Design the rotor that carries three swinging blades under a robot mower. It turns at 2,600 rpm with up to 0.2 N m, in wet grass, and will meet stones.

Heights are from the blades' underside, z up. The motor's hub looks down at z 9: a 32 mm flange with a 13.9 mm spigot 2 mm long and three M4 threads on a 24 mm circle. A screw in the shaft's end stands 6.1 mm below the hub's face. The blades are 35 × 18 × 0.6 mm and pivot at radius 54, 120° apart, cutting out to radius 80 and each pulling outward with 12 N. Their M4 shoulder screws seat at z 1.4 and reach 7.6 mm above that; owners undo them many times. A fixed guard has its roof at z 11.7 from radius 43 outward and its rim inside radius 84. Nothing but the blades and their screws may hang below z 0. The plan is 30,000 a year.

Spin hardly loads it: at a 62 mm radius the edge runs at 17 m/s, and 1,360 × 17² gives 0.4 MPa. Stones and repeated blade changes decide more.

PA6 with 30% glass is tough and stiff, and injection moulding gives the same balance every time. The plate is 2.8 mm thick and dished. Its middle rises to the hub, so the hub screws' 3.1 mm heads and the shaft's end screw stay above the blades. The outer part drops to z 1.4, close over them.

Threads cut in nylon would wear out with the blade changes. Three 12.6 mm bosses therefore take knurled brass M4 inserts, 8 mm long, melted into 5.6 mm holes. The bosses end at z 10, 1.7 mm under the guard's roof. A rim 6 mm high and a rib from the middle toward each boss stiffen the plate against a strike. At 62 mm radius the disc leaves the outer 18 mm of the cut to the blades.

The part in CadQuery (millimetres):

```python
"""Blade disc."""

import math
import cadquery as cq

HUB_PILOT = 14
HUB_PCD = 24
HUB_SCREWS = (90, 210, 330)
BLADE_AT = 54
BLADE_PLACES = (30, 150, 270)
PIVOT_SHOULDER = (5.5, 1.4)
DISC_R, DISC_T, DISC_FACE_Z = 62, 2.8, 9
INSERT_L = 8
INSERT_HOLE = 5.6
INSERT_BOSS = 12.6


def tan(degrees):
    return math.tan(math.radians(degrees))


def polar(r, degrees):
    return (r * math.cos(math.radians(degrees)), r * math.sin(math.radians(degrees)))


def peg(at, d, start, end, draft):
    """A round pin of diameter d at start, which narrows toward end by the draft."""
    height = end - start
    return cq.Workplane(obj=cq.Solid.makeCone(d / 2, d / 2 - height * tan(draft), height, cq.Vector(*at, start)))


def ring_of(r, angles):
    return [polar(r, a) for a in angles]


def rib(r1, r2, angle, t, root, tip):
    """A radial rib from r1 to r2, t thick at its tip."""
    length, height = r2 - r1, tip - root
    grow = 2 * height * tan(0.6)
    return (
        cq.Workplane("XY", origin=((r1 + r2) / 2, 0, root))
        .rect(length + grow, t + grow)
        .workplane(offset=height)
        .rect(length, t)
        .loft(ruled=True)
        .rotate((0, 0, 0), (0, 0, 1), angle)
    )


low, seat = PIVOT_SHOULDER[1], DISC_FACE_Z - DISC_T

disc = (
    cq.Workplane("XZ")
    .polyline([
        (HUB_PILOT / 2, DISC_FACE_Z),
        (21, DISC_FACE_Z),
        (31, low + DISC_T),
        (DISC_R - 2.4, low + DISC_T),
        (DISC_R - 2.2, low + 6),
        (DISC_R - 0.1, low + 6),
        (DISC_R, low),
        (30.4, low),
        (20.4, seat),
        (HUB_PILOT / 2, seat),
    ])
    .close()
    .revolve(360, (0, 0, 0), (0, 1, 0))
)

for p in ring_of(BLADE_AT, BLADE_PLACES):
    disc = disc.union(peg(p, INSERT_BOSS, low + 1, low + INSERT_L + 0.6, 1))

hub_hollow = peg((0, 0), 60.4, low - 0.1, seat + 1, 62.5)
for a in BLADE_PLACES:
    disc = disc.union(rib(24, BLADE_AT - 4, a, 1.6, low + 2.4, low + 6.5).cut(hub_hollow))

insert_holes = cq.Workplane("XY").pushPoints(ring_of(BLADE_AT, BLADE_PLACES)).circle(INSERT_HOLE / 2).extrude(12)
screw_holes = cq.Workplane("XY").pushPoints(ring_of(HUB_PCD / 2, HUB_SCREWS)).circle(2.2).extrude(12)

result = disc.cut(insert_holes).cut(screw_holes)
```
